Six brackets round the mouth of a hot vacuum chamber hold it to the cabinet's cool front frame, so 7,200 are needed a year. Each stands on the chamber's outer wall, 2.5 mm stainless sheet, and takes an M5 screw that comes from the front, 18 mm out from the wall. Between bracket and frame lies a mica pad 2 mm thick, 25 mm wide and reaching from 11 to 25 mm off the wall; a gasket ends 0.2 mm in front of the bracket's face. A stiffening ring begins 34.5 mm behind that face, and insulation closes in 25 mm off the wall. With laden shelves drawn out, the front carries about 370 N, some 60 N a bracket. Little heat may pass to the frame, and the screw can't be held from behind.

At 60 N strength hardly matters: on a side wall the load bends the upright in its own plane to 60 x 18 / (2.5 x 25² / 6) = 4 MPa. Pad, nut and heat set the shape.

It is an angle of 2.5 mm 304, laser cut, folded once and welded to the chamber. Stainless matches the wall for welding and carries little heat: over 18 mm, a section of 25 x 2.5 mm passes about 0.06 W/K, and mild steel would pass about three times that.

The upright is 25 mm high and 25 mm wide, so it backs the whole pad and stays within the insulation. Its 7 mm hole centres an M5 weld nut on the rear face, as no spanner gets there later. At 18 mm from the wall the nut also clears the inside of the fold.

The foot runs 25 mm back along the wall, for the welds, and ends 9.5 mm before the ring.

CAD program (FreeCAD, mm):

```python
"""Chamber lug."""

import math

import FreeCAD as App
import Part
from FreeCAD import Vector

WELD_NUT = {5: (10, 3.3, 7, 0.7), 8: (14, 5.6, 10.5, 0.9)}  # flats, height over the sheet, hole, collar's height; DIN 929
WALL = 2.5
BRACE_H = 25
LUG_W = 25
LUG_HOLE = 18


def bent(length, height, t, x):
    """Section of bent sheet in the YZ plane at x; the inside radius is t."""
    r = 2 * t  # outside radius, and both arcs' centre from the outer faces
    outer = r - r * math.cos(math.radians(45))
    inner = r - t * math.cos(math.radians(45))
    edges = [
        Part.LineSegment(Vector(x, 0, height), Vector(x, 0, r)),
        Part.Arc(Vector(x, 0, r), Vector(x, outer, outer), Vector(x, r, 0)),
        Part.LineSegment(Vector(x, r, 0), Vector(x, length, 0)),
        Part.LineSegment(Vector(x, length, 0), Vector(x, length, t)),
        Part.LineSegment(Vector(x, length, t), Vector(x, r, t)),
        Part.Arc(Vector(x, r, t), Vector(x, inner, inner), Vector(x, t, r)),
        Part.LineSegment(Vector(x, t, r), Vector(x, t, height)),
        Part.LineSegment(Vector(x, t, height), Vector(x, 0, height)),
    ]
    return Part.Face(Part.Wire([e.toShape() for e in edges]))


lug = bent(25, BRACE_H, WALL, -LUG_W / 2).extrude(Vector(LUG_W, 0, 0))
hole = Part.makeCylinder(WELD_NUT[5][2] / 2, WALL + 2, Vector(0, -1, LUG_HOLE), Vector(0, 1, 0))
lug = lug.cut(hole)

result = lug
Part.show(result)
```
